At 3000 rpm this hollow shaft takes 0.25 N m from a frameless motor to a strain wave gear, round a slowly turning 10 mm tube. From its gear end, the wave generator's 25 mm hub covers the first 1.5 mm and is held by four M2.5 screws on 19, reaching in 4 mm; a 25 × 32 × 4 bearing follows to 5.5; the rotor, bored 26 and with its own steel ring, lies from 9 to 21; brake rings of 20 mm bore, pressed together with 40 N, fill 21.3 to 27.2, and two of their plates must turn with the shaft yet slide along it, passing 0.28 N m; a 15 × 24 × 5 bearing starts at 30.8, and an encoder ring bored 15 follows to 49.3. Make 600 a year.

Everything must slide on from one end or the other, so the thickest place, a Ø29 collar, lies between front bearing and rotor, and the diameters fall away from it both ways: 25 toward the gear, and 26, 20 and 15 toward the rear. The bearing seats are 0.01 over size for a light press; the rotor's is 0.04 under, for retaining compound.

The bore is 11 mm, which clears the tube by half a millimetre all round and leaves 2 mm of wall at the rear bearing. Since the rotor brings its own steel ring, the shaft carries no magnetic flux, and I turn it from 303 stainless.

Two milled flats, 18.5 across, drive the brake's plates and let them slide; a key would need a slot in a thin wall. The step behind the rotor's seat takes the 40 N at one end of the stack, and a circlip in a Ø19 groove at the other. The M2.5 threads are 5 mm deep.

CAD program (CadQuery, mm):

```python
"""Small motor shaft. Its gear end, from which the brief measures, lies at z = -6.8; its rear end at z = 42.5."""

import math
import cadquery as cq

PITCH = {2: 0.4, 2.5: 0.45, 3: 0.5, 4: 0.7, 6: 1, 8: 1, 10: 0.75}  # the M8 and the M10 are the fine threads of the solenoids and the tool socket
SLIP = 0.04  # play of a turned pilot in its bore
SEAT = 0.01  # interference of a ball bearing's inner ring, k5; the outer rings aren't pressed
BOND = 0.04  # room for retaining compound
EDGE, LEAD_IN = 0.3, 0.5  # chamfers
GAP = 0.5  # between pieces that pass each other
SHEET_T = 1.5  # clamp ring and brake star
GEAR_SCREW = 3  # the gear's M3 screws, none of which enters this shaft
FRICTION_T = 0.2  # shim that trebles the grip under the flexspline
SHIM_T, PRESSURE_T, LINING_T, FLAT_DEEP, CLIP_T, CLIP_LAND = 0.5, 1, 0.5, 0.75, 1.2, 1.9  # slip clutch
PLATE_T = 8
READ_GAP = 1.3
OUT_RING_T = 3.7


class JointSize:
    """The levels of the whole joint, of which the shaft uses only some. z runs from the joint's middle toward the shaft's rear end."""

    def __init__(self):
        self.band_top = self.end - GAP
        self.seam = self.band_top - self.band_wide - self.strip
        self.socket_deep = self.spigot_long + GAP
        self.disc_top = self.seam + self.socket_deep + self.disc_t
        self.hub_z = self.disc_top + 1
        self.hub_face = self.hub_z + self.hub_floor
        self.cup_z = self.hub_face + FRICTION_T
        self.spline_z = self.cup_z + self.cup_long
        self.spline_top = self.spline_z + self.spline_wide
        self.ledge = self.spline_top + GEAR_SCREW + GAP
        self.front_z = self.spline_top + 1.5
        self.front_top = self.front_z + self.front[2]
        self.floor = max(self.front_top, self.ledge + 2.5)
        self.stack_z = self.floor + 1 + self.winding
        self.stack_top = self.stack_z + self.stack
        self.rotor_z = self.stack_z - 2
        self.star_z = self.stack_top + self.winding + 1.2
        self.lining_levels = [self.star_z - LINING_T, self.star_z + SHEET_T]
        self.pressure_levels = [self.lining_levels[0] - PRESSURE_T, self.lining_levels[1] + LINING_T]
        self.washer_z = self.pressure_levels[0] - self.washer_high - (self.washers - 1) * self.washer_t
        self.shim_z = self.washer_z - SHIM_T
        self.flats_z, self.flats = self.washer_z + GAP, self.star_bore - 2 * FLAT_DEEP
        self.clip_z = self.pressure_levels[1] + PRESSURE_T
        self.plate_z = self.clip_z + CLIP_T + CLIP_LAND + GAP
        self.plate_top = self.plate_z + PLATE_T
        self.board_z = self.plate_top + self.pillar
        self.out_ring_top = self.board_z - READ_GAP
        self.out_ring_z = self.out_ring_top - OUT_RING_T
        self.shaft_top = self.out_ring_z - GAP


class Small(JointSize):
    end = -47.5
    band_wide, strip = 5.5, 3.5
    spigot_long = 9.5
    disc_t, hub_floor = 3.5, 11
    spline_wide = 6
    cup_long = 18.5
    cam_pcd, cam_screw, cam_long, tube_d = 19, 2.5, 10, 10
    front, rear = (25, 32, 4), (15, 24, 5)
    stack, winding, rotor_bore = 8, 4, 26
    star_bore, clip_groove = 20, 19
    # The washer is squeezed 0.9 at 44 N/mm: the star slips at 0.28 N m
    washers, washer_t, washer_high = 1, 0.3, 0.9
    pillar = 16


SMALL = Small()


def contour(outline):
    """The points (r, z) of a turned outline given as (diameter, z, chamfer)."""
    points = []
    for k, (d, z, *corner) in enumerate(outline):
        here = cq.Vector(d / 2, z)
        if not corner:
            points.append((here.x, here.y))
            continue
        for p in (outline[k - 1], outline[(k + 1) % len(outline)]):
            cut = here + (cq.Vector(p[0] / 2, p[1]) - here).normalized() * corner[0]
            points.append((cut.x, cut.y))
    return points


def pilot_deep(m, deep):
    return deep + 3 * PITCH[m]


def thread_deep(m, reach):
    """Thread for a screw that reaches in so far."""
    return math.ceil(2 * (reach + 2 * PITCH[m])) / 2


def shoulder_d(bearing, ring):
    """Diameter of a shoulder that touches only the inner (0) or the outer (1) ring."""
    return bearing[0] + round((0.27, 0.7)[ring] * (bearing[1] - bearing[0]) * 2) / 2


def shaft_outline(j):
    hole, front, rear, rotor, star = j.tube_d + 1, j.front[0] + SEAT, j.rear[0] + SEAT, j.rotor_bore - BOND, j.star_bore - SLIP
    front_stop, rear_stop, collar, groove_top, shoulder = shoulder_d(j.front, 0), shoulder_d(j.rear, 0), j.rotor_bore + 3, j.clip_z + CLIP_T, j.plate_z
    return [(hole, j.spline_top, EDGE), (front, j.spline_top, EDGE), (front, j.front_top), (front_stop, j.front_top), (front_stop, j.front_top + 1), (collar, j.front_top + 1, EDGE),
            (collar, j.rotor_z), (rotor, j.rotor_z), (rotor, j.shim_z, LEAD_IN), (star, j.shim_z), (star, groove_top - 1.3), (j.clip_groove, groove_top - 1.3), (j.clip_groove, groove_top),
            (star, groove_top), (star, shoulder - GAP, EDGE), (rear_stop, shoulder - GAP), (rear_stop, shoulder), (rear, shoulder), (rear, j.shaft_top, LEAD_IN), (hole, j.shaft_top, EDGE)]


def cam_thread(j):
    return thread_deep(j.cam_screw, j.cam_long - j.spline_wide)


j = SMALL

part = cq.Workplane("XZ").polyline(contour(shaft_outline(j))).close().revolve(360, (0, 0, 0), (0, 1, 0))

# blind threads and their pilot holes
for d, deep in (
    (j.cam_screw, cam_thread(j)),
    (j.cam_screw - PITCH[j.cam_screw], pilot_deep(j.cam_screw, cam_thread(j))),
):
    part = part.faces("<Z").workplane(origin=(0, 0, 0)).polarArray(j.cam_pcd / 2, 0, 360, 4).hole(d, deep)

# the flats that drive the pressure plates
flats = (
    cq.Workplane("XY", origin=(0, 0, j.flats_z))
    .rarray(j.flats + 2 * FLAT_DEEP, 1, 2, 1)
    .rect(2 * FLAT_DEEP, j.star_bore)
    .extrude(j.plate_z - j.flats_z)
)

result = part.cut(flats)
```
